This is the rear half of a robot's torso cover, and the side that service staff open. Origin at the waist on the centreline, y back, z up.

The front half ends at y = 122, with M4 inserts facing back at x = ±146, z = 40 and x = ±158, z = 296. Only its 1.5 mm lip goes on, 5 mm into this half and 0.6 mm clear of the wall. Both halves may shrink unequally, by about 1 mm over the longest diagonal. Shoulder shafts, 40 mm across at z = 203, and a vertical neck shaft lie in that seam. A 10 mm peg under the head, 27 mm from the neck's axis and in front of it when the head looks ahead, dips into the cover's top, which must stop it 95° to either side. Frame posts at x = ±115 have their rear faces at y = 195 and take M5 nuts at any height.

A 190 × 150 × 3 mm hatch with a loudspeaker must lie flush, held by M3 screws on 176 × 136 mm. An emergency stop with a 22 mm body goes on the upper back; its panel may be 5 mm thick at most. Three 8 × 3 mm magnets a side hold a shoulder hood; one of them sits in this half, at y = 182, z = 264. Five a year.

Unequal shrinkage decides the seam screws. The front's inserts lie up to 397 mm apart, and ordinary 4.5 mm holes would take up only ±0.5 mm between two screws. I make them 5.2 mm, which gives ±1.2 mm, and the screw wells 9 mm so that the 7.6 mm button heads can float as far. Each screw bears on a 6 mm floor in a 15 mm boss.

The cover hangs on the frame, not on the seam. Four 18 mm bosses reach in to the posts, each with a 5 mm floor for an M5 screw.

Sintered PA12, 3 mm thick and painted, suits five a year. The hatch lies in a recess with a 14 mm ledge, which leaves a 162 × 122 mm opening and carries four M3 inserts. The stop button has a 22.3 mm hole at z = 240, in plain 3 mm wall. The side magnets sit under conical dimples.

CAD program (CadQuery, mm):

```python
"""Chest back."""

import math
import cadquery as cq

SIDES = (-1, 1)
FAR = 700  # larger than any piece that it trims


def grid(dx, dy, x=0, y=0):
    """Four points, dx by dy apart, about (x, y)."""
    return [(x + i * dx / 2, y + j * dy / 2) for i in SIDES for j in SIDES]


CLEAR = {2.2: 2.6, 2.9: 3.4, 3: 3.4, 4: 4.5, 5: 5.5, 6: 6.6}  # clearance holes, ISO 273
INSERT = {3: (4, 4), 4: (5, 6)}  # heat-set inserts: hole, length
BOSS_D = 8
TUBE_D = 10
PLAY = 0.3  # between printed pieces
MAGNET_D, MAGNET_T = 8, 3
WALL = 3
BAR = 20
FRAME_W, FRAME_D, FRAME_Y = 230, 160, 105  # between the posts' centres
FRAME_BACK = FRAME_Y + (FRAME_D + BAR) / 2
WAIST_Z = 1012
JOINT_HOLE = 46  # in the shells
SHOULDER_Y = 122
SHOULDER_Z = 1215
ARM_WALL = 2
CHEST_ROWS, CHEST_BACK, CHEST_R = [(0, 150, -45), (148, 168, -62), (328, 168, -8)], 210, 5
CHEST_H, CHEST_X = CHEST_ROWS[-1][:2]
CHEST_LEAN = 1e-7  # sideways per mm of height: keeps all the corners ruled surfaces
CHEST_FOOT = 10
COLLAR, COLLAR_Y, COLLAR_H, COLLAR_R = (96, 100), 134, 13, 12
HOOD_FIXES = [(20, 264), (80, 296), (182, 264)]  # y, height: a hood hangs on three magnets, and lets go before it can crush a finger against the rising arm
HOOD_CONE, HOOD_CONE_H = (14, 12), 1  # each magnet lies in a 45 degree cone, which locates the hood and lifts it off when it is pushed
PANEL_HOLE = 22.3
CHEST_JOINS, CHEST_JOIN_D, CHEST_JOIN_FLOOR = [(s * x, z) for s in SIDES for x, z in ((146, 40), (158, 296))], 15, 6
CHEST_JOIN_HOLE, CHEST_JOIN_WELL = 5.2, 9  # shank and button head float, as the two halves shrink unequally
CHEST_BACK_FIXES = grid(FRAME_W, 200, 0, 150)
CHEST_SEAT = 5
HATCH, HATCH_Z, HATCH_LEDGE, HATCH_PITCH = (190, 150), 102, 14, (176, 136)
STOP_Z = 240  # stop button on the back
PAN_PEG_R = 27
PAN_SLOT = 13
PAN_SLOT_END = 92


def rod(diameter, y0, y1, places):
    """Cylinders from y0 to y1 at each (x, z)."""
    return (
        cq.Workplane("XZ", origin=(0, y0, 0))
        .pushPoints(places)
        .circle(diameter / 2)
        .extrude(y0 - y1)
    )


def rounded(width, height, radius):
    return cq.Sketch().rect(width, height).vertices().fillet(radius)


def chest_section(z, half, front, inset):
    return rounded(
        2 * (half - inset), CHEST_BACK - front - 2 * inset, max(CHEST_R - inset, 1)
    ).moved(cq.Location((CHEST_LEAN * z, (front + CHEST_BACK) / 2, z)))


def chest_body(inset=0):
    body = (
        cq.Workplane("XY")
        .placeSketch(*[chest_section(*row, inset) for row in CHEST_ROWS])
        .loft(ruled=True)
    )
    if inset:
        body = body.cut(
            cq.Workplane("XY", origin=(0, 0, CHEST_H - inset))
            .box(2 * FAR, 2 * FAR, FAR, centered=(True, True, False))
        )
    else:
        body = body.edges(">Z").chamfer(1.5)
    collar = (
        cq.Workplane("XY", origin=(0, COLLAR_Y, CHEST_H - BAR))
        .placeSketch(rounded(COLLAR[0] - 2 * inset, COLLAR[1] - 2 * inset, COLLAR_R - inset))
        .extrude(BAR + COLLAR_H - inset)
    )
    return body.union(collar)


def pan_slot():
    """The way of the head's stop peg."""
    a = math.radians(PAN_SLOT_END - 90)
    c, s = math.cos(a), math.sin(a)
    r, w = PAN_PEG_R, PAN_SLOT / 2
    tip = (r * c - w * s, r * s + w * c)
    return (
        cq.Workplane("XY", origin=(0, SHOULDER_Y, CHEST_H))
        .moveTo(-(r + w) * c, (r + w) * s)
        .threePointArc((0, -(r + w)), ((r + w) * c, (r + w) * s))
        .threePointArc(tip, ((r - w) * c, (r - w) * s))
        .threePointArc((0, -(r - w)), (-(r - w) * c, (r - w) * s))
        .threePointArc((-tip[0], tip[1]), (-(r + w) * c, (r + w) * s))
        .close()
        .extrude(FAR)
    )


def chest_skin():
    foot = cq.Workplane("XY").placeSketch(chest_section(*CHEST_ROWS[0], 1)).extrude(WALL)
    opening = cq.Workplane("XY").placeSketch(chest_section(*CHEST_ROWS[0], CHEST_FOOT)).extrude(WALL)
    return chest_body().cut(chest_body(WALL)).union(foot).cut(opening)


def shaft_holes(body):
    shoulder = (
        cq.Workplane("YZ", origin=(0, SHOULDER_Y, SHOULDER_Z - WAIST_Z))
        .circle(JOINT_HOLE / 2)
        .extrude(FAR, both=True)
    )
    neck = (
        cq.Workplane("XY", origin=(0, SHOULDER_Y, CHEST_H - BAR))
        .circle(JOINT_HOLE / 2)
        .extrude(FAR)
    )
    return body.cut(shoulder).cut(neck).cut(pan_slot())


def hood_seats(body):
    """Dimples in the sides, with a magnet's pocket in the floor of each."""
    places = [(y, z) for y, z in HOOD_FIXES if y > SHOULDER_Y]
    floor = cq.Workplane("YZ", origin=(CHEST_X - HOOD_CONE_H, 0, 0)).pushPoints(places)
    boss = floor.circle(HOOD_CONE[1] / 2).extrude(-MAGNET_T - ARM_WALL)
    cone = floor.circle(HOOD_CONE[1] / 2).extrude(2 * HOOD_CONE_H, taper=-45)
    pocket = floor.circle((MAGNET_D + 0.2) / 2).extrude(-MAGNET_T)
    return (
        body.union(boss).union(boss.mirror("YZ"))
        .cut(cone).cut(cone.mirror("YZ"))
        .cut(pocket).cut(pocket.mirror("YZ"))
    )


def make_chest_back():
    inserts = grid(*HATCH_PITCH, 0, HATCH_Z)
    back = chest_skin().intersect(
        cq.Workplane("XY", origin=(0, SHOULDER_Y, 0))
        .box(2 * FAR, FAR, 2 * FAR, centered=(True, False, True))
    )
    back = shaft_holes(back)
    back = (
        back.union(rod(CHEST_JOIN_D, SHOULDER_Y, CHEST_BACK - 2, CHEST_JOINS))
        .cut(rod(CHEST_JOIN_WELL, SHOULDER_Y + CHEST_JOIN_FLOOR, CHEST_BACK, CHEST_JOINS))
        .cut(rod(CHEST_JOIN_HOLE, SHOULDER_Y, CHEST_BACK, CHEST_JOINS))
        .union(rod(BAR - 2, FRAME_BACK, CHEST_BACK - 1, CHEST_BACK_FIXES))
        .cut(rod(TUBE_D + 1, FRAME_BACK + CHEST_SEAT, FRAME_BACK + BAR, CHEST_BACK_FIXES))
        .cut(rod(CLEAR[5], FRAME_BACK, FRAME_BACK + BAR, CHEST_BACK_FIXES))
        .cut(rod(PANEL_HOLE, CHEST_BACK - 2 * WALL, CHEST_BACK, [(0, STOP_Z)]))
    )
    back = hood_seats(back)
    frame = (
        cq.Workplane("XZ", origin=(0, CHEST_BACK - 1, HATCH_Z))
        .placeSketch(rounded(HATCH[0] + 2 * WALL, HATCH[1] + 2 * WALL, 8 + WALL))
        .extrude(2 * WALL - 1)
    )
    back = back.union(frame).union(
        rod(BOSS_D + 1, CHEST_BACK - 4 * WALL, CHEST_BACK - WALL, inserts)
    )
    for inset, sink in ((-PLAY, WALL), (HATCH_LEDGE, 4 * WALL)):
        back = back.cut(
            cq.Workplane("XZ", origin=(0, CHEST_BACK, HATCH_Z))
            .placeSketch(rounded(HATCH[0] - 2 * inset, HATCH[1] - 2 * inset, 8))
            .extrude(sink)
        )
    return back.cut(rod(INSERT[3][0], CHEST_BACK - 4 * WALL, CHEST_BACK - WALL, inserts))


result = make_chest_back()
```
